A small carriage on the forearm of a cardboard toy arm opens and shuts two jaws. Datum: the axis of its post, at the forearm's top face; x forward.

The post has a 5 mm barrel. It stands in a slot of the forearm's top, which is 1.5 mm thick; the slot is 5.3 mm wide with a square rear end. Two jaw links turn on the same post. The lower one leaves 2 mm of height above the forearm's top. Below the top there is free space.

A string pulls the post forward with up to 3 N, and a rubber band pulls it back. The whole travel is 18 mm. At the rear it must stop positively with the post 11 mm ahead of the slot's end; that is where the jaws are fully open. The carriage must not twist in the slot. One for each arm, 20,000 a year.

A post alone would stop with its barrel against the slot's end, too far back, and nothing would keep the carriage straight. Both problems call for a second point in the slot, 11 mm behind the post.

That point is a key, folded down from the tail of a flat plate. It is 5 mm wide in the 5.3 mm slot and reaches 4.5 mm below the plate, well through the forearm's ply. Its rear face meets the slot's square end and stops the travel. With the post it guides the plate at two places.

The plate is 1.5 mm card and fits the 2 mm of height with play above and below. It is rounded to 8 mm radius round the post, which has a 5.3 mm hole. The key's fold runs across the flutes, so they stiffen the key along its length. A steel-rule die cuts and creases it.

The model, in CadQuery:

```python
"""Slider."""

import math

import cadquery as cq

T = 1.5
CREASE_R = T  # inside radius of every fold
FOLD = CREASE_R + T  # from a fold's outer corner to where the flat begins
BARREL_D, PIVOT_D = 5, 5.3
SLIDER_R, SLIDER_TAIL, SLIDER_KEY = 8, 11, 6

# centre of the fold, in (x, z)
FOLD_X, FOLD_Z = FOLD - SLIDER_TAIL, T - FOLD
DIAGONAL = math.sqrt(0.5)

# it rides on the forearm's top, and its key hangs in the slot behind the post
plate = (
    cq.Workplane("XY")
    .moveTo(0, -SLIDER_R)
    .threePointArc((SLIDER_R, 0), (0, SLIDER_R))
    .lineTo(FOLD_X, SLIDER_R)
    .lineTo(FOLD_X, -SLIDER_R)
    .close()
    .moveTo(0, 0)
    .circle(PIVOT_D / 2)
    .extrude(T)
)

key = (
    cq.Workplane("XZ")
    .moveTo(-SLIDER_TAIL, T - SLIDER_KEY)
    .lineTo(-SLIDER_TAIL, FOLD_Z)
    .threePointArc((FOLD_X - FOLD * DIAGONAL, FOLD_Z + FOLD * DIAGONAL), (FOLD_X, T))
    .lineTo(FOLD_X, 0)
    .threePointArc(
        (FOLD_X - CREASE_R * DIAGONAL, FOLD_Z + CREASE_R * DIAGONAL),
        (T - SLIDER_TAIL, FOLD_Z),
    )
    .lineTo(T - SLIDER_TAIL, T - SLIDER_KEY)
    .close()
    .extrude(BARREL_D / 2, both=True)
)

result = plate.union(key)
```
